Between the belt case and the barrel of an electric leg, this part houses the screw's thrust bearings and carries the leg's lower buffer. The bearing pair is 32 mm across and 20 mm long, with a 0.5 mm shim behind it; 8 mm of that stack sits in the belt case, and the outer rings must be nipped by 0.03 mm when the parts are bolted up, while the inner rings turn. The barrel is 50 mm outside with a centring bore 36 mm wide and 3 mm deep, four M4 screws pass through on a 42 mm circle, a 16 mm screw turns in the middle, and a 30 x 18 mm rubber ring stands on the barrel side. Loads are 4,050 N of pull on the bearings and 11 kN on the ring; 180 a year.

The nip decides the main dimension. The stack is 20.5 mm, less 8 mm in the case, so the bearing seat is 12.47 mm deep and the last 0.03 mm is squeezed as the screws tighten. A 26 mm relief, 1 mm deeper, keeps the turning inner rings off the floor.

The cap is 15 mm long, with a 2 mm spigot of 35.96 mm for the barrel. Its 18 mm hole clears the screw by 1 mm all round and matches the buffer's bore. The floor over the relief is 3.5 mm thick. About 61 % of the buffer's area presses there, so it shears at 6,700 / (π x 26 x 3.5) = 23 MPa, and the bearings' pull asks less.

I turn seat and spigot from 6061-T6 so that they run true to each other, drill four 4.5 mm holes and anodise it with the fits masked.

CAD program (build123d, mm):

```python
"""Drive cap."""

from math import cos, radians, sin
from build123d import *

FIT = 0.04
LEAD = 0.5
CLEAR = {3: 3.4, 4: 4.5, 5: 5.5, 6: 6.6, 10: 11}
YOKE_BORE = 26
BEARING_D = 32
PAIR_W = 20
BEARING_SUNK = 8
SHIM_T, NIP = 0.5, 0.03  # each seat's shim is peeled to suit the measured pair, so that the outer rings are nipped
RING_RELIEF = 1
BARREL_D = 50
PORT_R = 21
SPIGOT_D, SPIGOT_H = 36, 2  # centres each cap in the barrel
DRIVE_CAP_L = 15
BUFFER_BORE = 18
DRIVE_SEAT = SHIM_T + PAIR_W - NIP - BEARING_SUNK
ON_Z = (Align.CENTER, Align.CENTER, Align.MIN)


def polar(r, angle):
    return Vector(r * cos(radians(angle)), r * sin(radians(angle)))


PORTS = [polar(PORT_R, 45 + 90 * k) for k in range(4)]


def boss(d, z0, z1, mode=Mode.ADD):
    with Locations((0, 0, z0)):
        Cylinder(d / 2, z1 - z0, align=ON_Z, mode=mode)


def bore(d, z0, z1):
    boss(d, z0, z1, Mode.SUBTRACT)


def lead_in(part, *rims, size=LEAD):
    """Chamfers the round edges about z, each given as diameter and height."""
    rounds = [e for e in part.edges().filter_by(GeomType.CIRCLE) if abs(e.arc_center.X) + abs(e.arc_center.Y) < 0.01]
    chamfer([e for e in rounds if any(abs(2 * e.radius - d) + abs(e.arc_center.Z - z) < 0.01 for d, z in rims)], size)


def cap(part, length):
    """A cap on z = 0 with its spigot toward the barrel."""
    boss(BARREL_D, 0, length)
    boss(SPIGOT_D - FIT, length, length + SPIGOT_H)
    lead_in(part, (SPIGOT_D - FIT, length + SPIGOT_H))
    with Locations(*PORTS):
        bore(CLEAR[4], 0, length)


with BuildPart() as part:
    cap(part, DRIVE_CAP_L)
    bore(BEARING_D, 0, DRIVE_SEAT)
    bore(YOKE_BORE, 0, DRIVE_SEAT + RING_RELIEF)
    bore(BUFFER_BORE, 0, DRIVE_CAP_L + SPIGOT_H)
    lead_in(part, (BEARING_D, 0))

result = part.part
```
